This cap closes the stern end of an underwater electronics tube against 30 bar of seawater and carries every lead that enters. Taking the tube's end as datum, the tube is 110 mm outside; its bore is 103 mm for the first 11 mm, then a smooth 101 mm, bare of anodising, from 14 to 31 mm deep. Four M3 screws enter radially, 6 mm from the end and at 45 degrees to the vertical. An electronics tray hangs from two M3 screws 30 mm inside the end, 42 mm either side of the axis and 6.5 mm above it. Outside, the cap takes a 7/16-20 tether connector at the top, with a 25 mm sleeve, and seven M10 x 1.5 fittings with sleeves or hexagons up to 17 mm. A zinc anode on an M5 stud and an internal M3 earth screw complete it. The tube must be earthed through the cap, and crews open it by hand. 50 a year.

Sealing on a bore asks for round, true grooves, so the cap is turned from 6061-T6, then drilled and hard anodised. Two 2.5 mm O-rings sit in the 101 mm bore with 20 per cent squeeze. A third groove, on the dry side and left bare of anodising, holds a spring ring that earths the tube. The earth screw's seat and thread and the anode's thread must be masked too, because hard anodising insulates.

The floor is 12 mm thick over a 76 mm recess: 1.24 × 3 × 38² / 12² = 37 MPa. Even if the ports double that, it stays far below the 276 MPa yield. The sea presses the flange on the tube's end with 24 kN, so the four M3 screws hold the cap only in air.

Seven ports lie on a 32 mm radius and the vent in the middle. The closest pair is 26 mm apart, which leaves room for 17 mm sleeves; the tether's neighbours stand at 60 degrees for its larger one. The tray's blind threads go into the thick spigot wall. Two notches, 2 mm deep, let a screwdriver start the cap out of its seals.

The model, in CadQuery:

```python
"""Rear cap. z runs outward from 0 at the tube's end, so depths in the tube are negative; y is up and x points to starboard."""

import math
import cadquery as cq

PITCH = {2: 0.4, 2.5: 0.45, 3: 0.5, 4: 0.7, 5: 0.8, 6: 1.0, 10: 1.5}  # ISO metric coarse
BOTH = (-1, 1)
MAIN_D = 110
TUBE_WALL, CAP_T, CAP_FLOOR, SPIGOT, CAP_PLAY = 5, 10, 12, 30, 0.12
SEAT_R = MAIN_D / 2 - TUBE_WALL + 0.5
MOUTH_R = SEAT_R + 1  # the rings pass the screw holes with 0.5 to spare
CAP_LAND, CAP_SCREW_Z, CAP_SCREW_ANGLES, CAP_THREAD = 11, 6, (45, 135, 225, 315), 7.5
SEAL_GROOVE = (2, 3.4)
SEAL_Z = (16.2, 21.4)
BOND_GROOVE = (1.7, 2.5)
BOND_Z = 26.2
PRY_NOTCH, PRY_DEPTH, PRY_ANGLE = (18, 12), 2, 30  # two in the flange, for a screwdriver
MAIN_CAP_BORE = 76
MAIN_PORT_R, EARTH_AT, EARTH_THREAD = 32, (-14, 0), 6.5
MAIN_PORTS = {"tether": 90, "starboard lamp": 30, "port lamp": 150, "gripper": 198, "link": 246, "supply": 294, "depth": 342}  # degrees from starboard, over the top; the vent is in the middle
ANODE_THREAD = 8
CAP_ANODE_AT = (0, -47)
POWER_D = 11.11
GLAND_D = 10
EAR_HOLE = (42, 6.5)


def polar(r, degrees):
    return r * math.cos(math.radians(degrees)), r * math.sin(math.radians(degrees))


def tapped(d, depth):
    """What a blind tapped hole takes away below z = 0: the thread, and the tap drill's run-on."""
    thread = cq.Workplane().circle(d / 2).extrude(-depth)
    drill = cq.Workplane().circle((d - PITCH[d]) / 2).extrude(-(depth + 1.6 * PITCH[d]))
    return thread.union(drill).val()


def radial(r, z, degrees):
    """A place on a cylinder about z, whose own z points outward."""
    return cq.Location((0, 0, 0), (0, 0, 1), degrees) * cq.Location((r, 0, z), (0, 1, 0), 90)


def spigot():
    """The outside of a cap from its inner end to the flange's face: lead-in, the bonding spring's groove, two seal grooves, the screws' land."""
    seal, land, r = SEAT_R - CAP_PLAY / 2, MOUTH_R - 0.05, MAIN_D / 2
    grooves = [p for z, (depth, width) in ((BOND_Z, BOND_GROOVE), *((z, SEAL_GROOVE) for z in reversed(SEAL_Z)))
               for p in ((seal, -z - width / 2), (SEAT_R - depth, -z - width / 2), (SEAT_R - depth, -z + width / 2), (seal, -z + width / 2))]
    return [(seal - 0.6, -SPIGOT), (seal, -SPIGOT + 1.5), *grooves, (seal, -CAP_LAND - 0.5), (land, 1.5 - CAP_LAND), (land, 0), (r, 0), (r, CAP_T - 1), (r - 1, CAP_T)]


def pry_notches():
    return (
        cq.Workplane()
        .polarArray(MOUTH_R + 0.1 + PRY_NOTCH[1] / 2, PRY_ANGLE, 360, 2)
        .slot2D(*PRY_NOTCH, 90)
        .extrude(PRY_DEPTH)
    )


LAND_HOLES = [radial(MOUTH_R, -CAP_SCREW_Z, a) for a in CAP_SCREW_ANGLES]
EAR_SCREWS = [cq.Location((s * EAR_HOLE[0], EAR_HOLE[1], -SPIGOT), (0, 1, 0), 180) for s in BOTH]
EARTH_HOLE = cq.Location((*EARTH_AT, CAP_T - CAP_FLOOR), (0, 1, 0), 180)  # blind, in the floor
CAP_ANODE = cq.Location((*CAP_ANODE_AT, CAP_T))
CAP_PORTS = {name: polar(MAIN_PORT_R, a) for name, a in MAIN_PORTS.items()} | {"vent": (0, 0)}

cap = (
    cq.Workplane("XZ")
    .polyline([*spigot(), (0, CAP_T), (0, CAP_T - CAP_FLOOR), (MAIN_CAP_BORE / 2, CAP_T - CAP_FLOOR), (MAIN_CAP_BORE / 2, -SPIGOT)])
    .close()
    .revolve(360, (0, 0), (0, 1))
    .cut(pry_notches())
)
for name, port in CAP_PORTS.items():
    cap = (
        cap.faces(">Z")
        .workplane(origin=(0, 0, CAP_T))
        .pushPoints([port])
        .hole(POWER_D if name == "tether" else GLAND_D)
    )
for places, d, depth in ((LAND_HOLES + EAR_SCREWS, 3, CAP_THREAD), ([EARTH_HOLE], 3, EARTH_THREAD), ([CAP_ANODE], 5, ANODE_THREAD)):
    hole = tapped(d, depth)
    for place in places:
        cap = cap.cut(cq.Workplane(obj=hole.moved(place)))

result = cap
```
